Link a micro servo to the camera it tilts, through a hollow axle that carries the camera's weight. You transmit torque only. Stations run along the tilt axis from the servo's face.

- Servo output: 3.9 mm round with two flats 3.2 mm apart, 2.6 mm long.
- Axle bore: 9.8 mm to station 3.7, 8.0 mm to 10.3, narrowing to 5.0 mm at 13.3; from 28.4 to its end at 29.5 a hole of 3.2 mm. The axle is in two halves that close round your part.
- Camera: a seat with a 6.4 mm bore, centred at station 31.8. An O-ring of 4 x 1.5 mm belongs between it and your part, squeezed by 20%, as a clutch that slips at 20 N mm. The servo stalls at 30.

Your part must not creep off the servo. The camera turns 90 degrees at 60 degrees/s. 100,000 a year.

The part is a thin shaft, 33.2 mm long, that must turn freely in the axle and drive a rubber ring. Acetal slides well if it touches the bore, and is firm enough for a press fit.

The hub is 5.6 mm across, with a socket 2.2 mm deep that matches the output's flats with 0.06 mm of press. It stays 0.4 mm off the servo's face.

The shaft is 2.8 mm thick, which leaves 0.2 mm all round in the axle's end hole. At the slipping torque it carries 16 x 20 / (π x 2.8³) = 4.6 MPa. It also twists by about 5 degrees, which is acceptable because normal tilting takes far less torque.

Beyond the axle a groove with a 4.0 mm floor holds the O-ring between two flanges. Its 2 mm width gives the squeezed rubber room to spread.

A 4.4 mm collar sits just inside the axle's 3.2 mm hole. It can't pass, so the horn can't creep off the servo.

The part in CadQuery (millimetres):

```python
"""Servo horn, along z. The servo's face is at z = 29.8, and the brief's stations run from there toward -z: station = 29.8 - z."""

import cadquery as cq

PRESS = 0.06
LEAD_IN = 0.3
SERVO_FACE = 29.8
SPLINE_D, SPLINE_FLATS, SPLINE_LONG = 3.9, 3.2, 2.6
AXLE_END = 0.3
HORN_D = 2.8
HORN_HUB_D = 5.6
HORN_HUB_X = (26.2, 29.4)
CLUTCH_X = -2
CLUTCH_RING = (4, 1.5)


def about(middle, size):
    return middle - size / 2, middle + size / 2


def spline(start, end, more=0):
    """The servo's output: a round with two flats."""
    plane = cq.Workplane("XY", origin=(0, 0, start))
    flats = plane.rect(SPLINE_FLATS + more, 2 * SPLINE_D).extrude(end - start)
    return plane.circle((SPLINE_D + more) / 2).extrude(end - start).intersect(flats)


(start, end), shaft, hub, groove = HORN_HUB_X, HORN_D / 2, HORN_HUB_D / 2, CLUTCH_RING[0] / 2
left, right = about(CLUTCH_X, CLUTCH_RING[1] + 0.5)
collar = AXLE_END + 1.4
horn = (
    cq.Workplane("XZ")
    .polyline([(0, left - 0.8), (hub - 0.6, left - 0.8), (hub - 0.1, left - 0.3), (hub - 0.1, left), (groove, left), (groove, right), (hub - 0.1, right),
               (hub - 0.1, right + 0.8), (shaft, right + 0.85), (shaft, collar), (shaft + 0.8, collar + 0.05), (shaft + 0.8, collar + 0.8), (shaft, collar + 1.2),
               (shaft, start - 1.4), (hub, start), (hub, end), (0, end)])
    .close()
    .revolve(360, (0, 0, 0), (0, 1, 0))
    .cut(spline(SERVO_FACE - SPLINE_LONG, end, -PRESS))
)
mouth = horn.faces(">Z").val().innerWires()[0].Edges()
horn = horn.newObject(mouth).chamfer(LEAD_IN)

result = horn
```
